- Fixed horizontal tail of a 4.6 kg aircraft, on top of its fin. The wing has 49 dm² and a mean chord of 220 mm; its quarter chord lies 900 ahead of the elevator's hinge line.
- Datum: centre of that hinge line; distances ahead of it, x to the left, z up, in mm.
- Elevator: 506 span, 34 deep, 20° each way. Hinge points at x = ±70 and ±205, legs 3.2 in diameter and 13 long.
- Mounting plate, glued in below: x = -20 to 31, 13 to 87 ahead, z = -7 to -4. It has a window for the servo and its arm: x = -11 to 24, 34 to 71 ahead.
- Carbon spar: 6 diameter, 450 long, 30 ahead, z = -1.
- Two M3 screws with 7 washers, 21 and 80 ahead, are driven from above.
- Servo: 12.2 high as it lies, output at x = 20, 57 ahead, z = -1; it goes in from below.
- Load: 9 N on each half.
- 3,000 a year.

With 102 mm of chord ahead of the hinge at the centre and 72 mm near the tips, tailplane and elevator make 6 dm². The tail volume is 0.060 × 0.84 / (0.49 × 0.22) = 0.47, a usual value for a steady aircraft.

The spar carries the bending: 9 N at 112 mm gives 60 MPa in a 6 × 4 mm tube. The rest can be steam-moulded EPO bead foam, 14 mm thick at the centre.

Plate, spar and servo all go in from below, so the lower mould half forms their pockets. The servo would come within 2 mm of the upper surface, so a blister rises there to 21 mm above the chord plane. It is 58 mm wide from 65 to 35 mm ahead of the hinge line, as the servo lies off centre: its pocket reaches x = 17, and the room for its arm's hub x = 23. A blister of 36 mm would leave only 1.7 mm of foam along the pocket's left edge, which the beads can't fill reliably, and one of 52 mm less than 4 mm at the hub's outer corner. This one leaves at least 5 mm over the servo and its arm's hub.

Two 7.6 mm holes pass the screws and washers down to the plate, which takes the clamping in the foam's place. The rear edge is bevelled by 11°, and with the elevator's own bevel that covers the 20° throw. Hinge holes are drilled.

The part in CadQuery (millimetres):

```python
"""Tailplane.

x runs to the left, y aft and z up. The brief's datum, the centre of the hinge line, lies at y = 960, z = 309.
"""

import math
import cadquery as cq

TAIL_Y = 994
PLY = 3  # thickness of the mounting plate
GLUE = 0.05  # bond line
EDGE = 3
TAIL_SECTION = [(1, 0), (0.85, 0.38), (0.7, 0.69), (0.5, 0.94), (0.3, 1), (0.15, 0.9), (0.06, 0.66), (0.015, 0.35)]
TAIL_Z, TAIL_T = 309, 14
TAILPLANE = [(0, 858, TAIL_Y, TAIL_T), (234, 888, TAIL_Y, 11), (246, 895, TAIL_Y, 10), (253, 912, TAIL_Y - 1, 7)]
BLISTER = [(861, 4, 2), (872, 13, 13), (895, 29, 20), (925, 29, 21), (945, 12, 16), (956, 4, 4)]  # y, half width, height; it keeps 5 mm of foam over the servo and its arm's hub, which reaches x = 23
ELEVATOR_Y, ELEVATOR_THROW, ELEVATOR_HINGES, ELEVATOR_HORN_X = 960, 20, (-205, -70, 70, 205), 20
ELEVATOR_SEAT = 2.7
TAIL_SPAR_Y = 930
TAIL_SPAR_D = 6
TAIL_SPAR_HALF = 225
TAIL_SCREWS_Y, TAIL_PLATE = (880, 939), (-20, 31, 873, 947)
SADDLE_Z = TAIL_Z - TAIL_T / 2
SERVO_L, SERVO_W, SERVO_EARS, SERVO_EAR_T = 22.8, 12.2, 32.3, 2.5  # 12 g class
SERVO_DOWN = 15.9
SERVO_AXIS = 6.1
ARM_R = 17
ARM_Z = 14.25
HORN_DROP = 13
LINK_L = 57
HINGE_D, HINGE_LEG, HINGE_GAP = 3.2, 13, 0.4  # 1/8 inch hinge points
TAIL_SPAR_Z = SADDLE_Z + PLY + TAIL_SPAR_D / 2


def block(x0, x1, y0, y1, z0, z1):
    return cq.Workplane("XY", origin=(x0, y0, z0)).box(x1 - x0, y1 - y0, z1 - z0, centered=False)


def faired(rows, count):
    """Rows at even steps, on curves that pass through the given ones and never overshoot them."""
    steps = [math.hypot(b[0] - a[0], max(abs(v - u) for u, v in zip(a[1:], b[1:]))) for a, b in zip(rows, rows[1:])]
    rates = [[(v - u) / h for u, v in zip(a, b)] for a, b, h in zip(rows, rows[1:], steps)]
    slopes = [rates[0], *([2 * p * q / (p + q) if p * q > 0 else 0 for p, q in zip(a, b)] for a, b in zip(rates, rates[1:])), rates[-1]]
    out = []
    for i in range(count):
        s, k = i * sum(steps) / (count - 1), 0
        while k < len(steps) - 1 and s > steps[k]:
            s, k = s - steps[k], k + 1
        t, h = s / steps[k], steps[k]
        out.append([(1 + 2 * t) * (1 - t) ** 2 * a + t * (1 - t) ** 2 * h * p + t * t * (3 - 2 * t) * b + t * t * (t - 1) * h * q for a, b, p, q in zip(rows[k], rows[k + 1], slopes[k], slopes[k + 1])])
    return out


def closed_spline(points, knots):
    """A spline through the points, closed by a straight line."""
    return cq.Wire.assembleEdges([cq.Edge.makeSpline(points, parameters=knots), cq.Edge.makeLine(points[-1], points[0])])


def hump(rows):
    """A smooth half body on z = 0, through rows of y, half width and height."""
    angles = [math.radians(a) for a in range(0, 181, 15)]
    arches = [[cq.Vector(-half * math.cos(a), y, high * math.sin(a)) for a in angles] for y, half, high in faired(rows, 14)]
    return cq.Solid.makeLoft([closed_spline(points, list(range(13))) for points in arches])


def tail_foil(station, front, back, thick, edge=EDGE):
    """The symmetric tail section, with its chord along y, at x = station."""
    side = [(front + f * (back - front), (h * (thick - 0.3 * edge) + f * edge) / 2) for f, h in TAIL_SECTION]
    points = [cq.Vector(station, u, TAIL_Z + v) for u, v in [*side, (front, 0), *((u, -v) for u, v in reversed(side))]]
    knots = [-math.sqrt(f) for f, _ in TAIL_SECTION] + [0] + [math.sqrt(f) for f, _ in reversed(TAIL_SECTION)]
    return closed_spline(points, knots)


def tailplane_panel():
    rows = [*((-x, *rest) for x, *rest in TAILPLANE[:0:-1]), *TAILPLANE]
    return cq.Solid.makeLoft([tail_foil(*row) for row in rows], True)


def servo_pocket(below, over_hub=4.5):
    """Room for a servo that lies on its side, reaching so far below its axis, and for its arm's hub and swing."""
    drop = (SERVO_W - TAIL_T) / 2
    reach = math.sqrt(LINK_L**2 - (drop - ARM_R + ELEVATOR_SEAT + HORN_DROP) ** 2)
    x, y, z = ELEVATOR_HORN_X, ELEVATOR_Y - reach, TAIL_Z + drop
    ear = (SERVO_EARS - SERVO_L) / 2 + 0.3
    near, far, top = SERVO_AXIS, SERVO_AXIS - SERVO_L, ARM_Z - 3
    outline = [(far, -SERVO_DOWN), (near + ear, -SERVO_DOWN), (near + ear, SERVO_EAR_T), (near, SERVO_EAR_T), (near, top), (far, top), (far, SERVO_EAR_T), (far - ear, SERVO_EAR_T), (far - ear, -1), (far, -1)]
    case = (
        cq.Workplane("XY", origin=(x, y, z - below))
        .polyline([(v - ARM_Z, -u) for u, v in outline])
        .close()
        .extrude(below + SERVO_W / 2)
    )
    hub = block(x - 3, x + 3, y - 5, y + 5, z - 5, z + over_hub)
    swing = block(x - 3, x + 3, y - 13, y + 13, z - 30, z)
    return [case, hub, swing]


def behind_hinge(x0, x1):
    """All that lies behind the bevel of the fixed surface."""
    slant = 40 * math.tan(math.radians(ELEVATOR_THROW / 2 + 1))
    outline = [(-HINGE_GAP, 0), (-HINGE_GAP - slant, 40), (90, 40), (90, -40), (-HINGE_GAP - slant, -40)]
    return cq.Workplane("YZ", origin=(x0, ELEVATOR_Y, TAIL_Z)).polyline(outline).close().extrude(x1 - x0)


def channel(d, y, z, x0, x1):
    """A round-topped channel along x that opens downward."""
    width = d + 2 * GLUE
    return cq.Workplane("YZ", origin=(x0, y, z - 15)).slot2D(30 + width, width, 90).extrude(x1 - x0)


def tailplane_pockets():
    """All that opens to the tailplane's underside."""
    return [block(*TAIL_PLATE, TAIL_Z - 20, SADDLE_Z + PLY), channel(TAIL_SPAR_D, TAIL_SPAR_Y, TAIL_SPAR_Z, -TAIL_SPAR_HALF - 0.5, TAIL_SPAR_HALF + 0.5), *servo_pocket(20)]


drilled = True

tailplane = (
    cq.Workplane(obj=tailplane_panel())
    .union(cq.Workplane(obj=hump(BLISTER)).translate((0, 0, TAIL_Z)))
    .cut(behind_hinge(-300, 300))
)
for pocket in tailplane_pockets():
    tailplane = tailplane.cut(pocket)

# ways to the two screws
tailplane = tailplane.cut(
    cq.Workplane("XY", origin=(0, 0, TAIL_Z))
    .pushPoints([(0, y) for y in TAIL_SCREWS_Y])
    .circle(3.8)
    .extrude(30, both=True)
)

if drilled:
    tailplane = tailplane.cut(
        cq.Workplane("XZ", origin=(0, ELEVATOR_Y + 1, TAIL_Z))
        .pushPoints([(x, 0) for x in ELEVATOR_HINGES])
        .circle(HINGE_D / 2 + GLUE)
        .extrude(HINGE_LEG + 2)
    )

result = tailplane
```
